An encoder's four light beams need sharp, fixed windows. Their geometry sets the phase between the two pulse channels: 90 electrical degrees, within 30.

Origin at the middle of the beam, +x away from the shaft, whose axis is at x = -16.2 mm. The code disc turns 0.4 mm above the holder's face, and 0.15 mm must stay free. It has 100 slots, 1.4 mm long and 0.5 mm wide, at radius 16.2 mm, one index slot at 13.8 mm, and its rim at 17.5 mm. Receivers wait behind it: two for the pulses, one for the index, and one at radius 18.6 mm that looks past the rim.

The holder offers a ring-shaped seat, 8.3 mm inside and 10.8 mm outside, with two 1.16 mm pips at (2.5, ±4.05) mm. Stay within 12 x 12 mm. Yearly need: 4,000.

Only 0.4 mm is available, so this is stainless 304 foil, 0.2 mm thick, which leaves 0.2 mm to the disc. Windows and pip holes are pierced in one stroke, so their spacing comes from the die and not from assembly. Electropolishing removes the burrs.

Each window is 0.6 mm radially and 0.4 mm wide, less than a slot, so a slot can open it fully. The pulse windows could lie a quarter pitch apart, but that is 0.25 mm and they would overlap. Two whole pitches more, 8.1 degrees in all, gives the same 90 degrees. A radial error of 0.1 mm then shifts the phase by 810 × 0.1 / 16.2 = 5 degrees.

The index window is at radius 13.8 mm and the fourth at 18.6 mm, 0.8 mm clear of the rim. Holes of 1.2 mm fit the pips with 0.04 mm play. The outline, 10 x 11 mm with rounded corners, covers the holder's opening.

The model, in CadQuery:

```python
"""Mask. Its origin lies in the middle of the beam, +x away from the shaft."""

import cadquery as cq

PEG_X = 2.5
PIP_HOLE = 1.2
PIP_SPAN = 8.1
LINES = 100
FOIL = 0.2
TRACK_R, CELL_STEP = 16.2, 2.4
INDEX_R, MONITOR_R = TRACK_R - CELL_STEP, TRACK_R + CELL_STEP  # the monitor looks past the rim and sets the threshold
WINDOW = (0.6, 0.4)
PHASE_ANGLE = 2.25 * 360 / LINES  # from window A to window B: 90 electrical degrees
WINDOWS = {"A": (TRACK_R, -PHASE_ANGLE / 2), "B": (TRACK_R, PHASE_ANGLE / 2), "Z": (INDEX_R, 0), "REF": (MONITOR_R, 0)}
BEAM_R = TRACK_R
MASK_W = 10
MASK_L = 11
MASK_CORNER = 2

mask = (
    cq.Workplane("XY")
    .box(MASK_W, MASK_L, FOIL, centered=(True, True, False))
    .edges("|Z")
    .fillet(MASK_CORNER)
    .faces(">Z")
    .workplane(origin=(PEG_X, 0, 0))
    .rarray(1, PIP_SPAN, 1, 2)
    .hole(PIP_HOLE)
)

for r, a in WINDOWS.values():
    window = (
        cq.Workplane("XY")
        .center(r - BEAM_R, 0)
        .rect(*WINDOW)
        .extrude(FOIL)
        .rotate((-BEAM_R, 0, 0), (-BEAM_R, 0, 1), a)
    )
    mask = mask.cut(window)

result = mask
```
